- Seals the joint between a vacuum cleaner's intake duct and the flat top of the motor cover below it.
- Datum: centre of the port, which is 20 × 44 mm in both neighbours.
- The duct ends in a wall 2 mm thick round the port. The gasket stays on it while the housing is opened.
- Gap between duct and cover: 3.5 mm, growing to about 3.75 mm as the floor takes the motor's weight.
- A rib on the cover rises 7.2 mm outside one long side of the port.
- The cover's flat top is round, with a radius of 52.7 mm. Its centre lies 30 mm from the port's toward the rib, and 8 mm along the port. The duct's outer corners have a radius of 7 mm.
- Suction inside: up to 21 kPa. The motor cover is warm.
- The housing's screws close the joint, so it should press only lightly.
- 100,000 a year.

The gap can change by a quarter of a millimetre, so a thin hard gasket would lose its grip. I use closed-cell EPDM sponge 5 mm thick. It is squeezed 30% at 3.5 mm and still 25% at 3.75 mm, with little force on the housing. Closed cells keep air from seeping through the gasket itself.

The shape is a plain frame, 32 × 56 mm outside, round the 20 × 44 mm port. Its 6 mm border covers the duct's 2 mm wall with 4 mm over, which makes the soft frame easier to handle, and stays 1.2 mm clear of the rib. Such a border also cuts cleanly on a steel-rule die, straight from sheet. It is glued to the duct's end, within 1 mm of its place: a shift of 2 mm would bare the wall along one side. One corner hangs 1.7 mm over the edge of the cover's top. That does no harm, as the duct's wall ends 2.7 mm inside the edge there.

The sponge will creep in the warmth, so its squeeze after a year has to be tested.

The part in CadQuery (millimetres):

```python
"""Duct gasket, drawn unsqueezed. The port's centre is at x = -30, y = 0; the face on the motor cover is at z = 0."""

import cadquery as cq

PORT = (-40, -20, -22, 22)  # intake, in plan
DUCT_T = 5

x0, x1, y0, y1 = PORT
center = ((x0 + x1) / 2, (y0 + y1) / 2, 0)

port = (
    cq.Workplane("XY", origin=center)
    .rect(x1 - x0, y1 - y0)
    .extrude(DUCT_T)
    .edges("|Z")
    .fillet(4)
)

result = (
    cq.Workplane("XY", origin=center)
    .rect(x1 - x0 + 2 * 6, y1 - y0 + 2 * 6)
    .extrude(DUCT_T)
    .edges("|Z")
    .fillet(4 + 6)
    .cut(port)
)
```
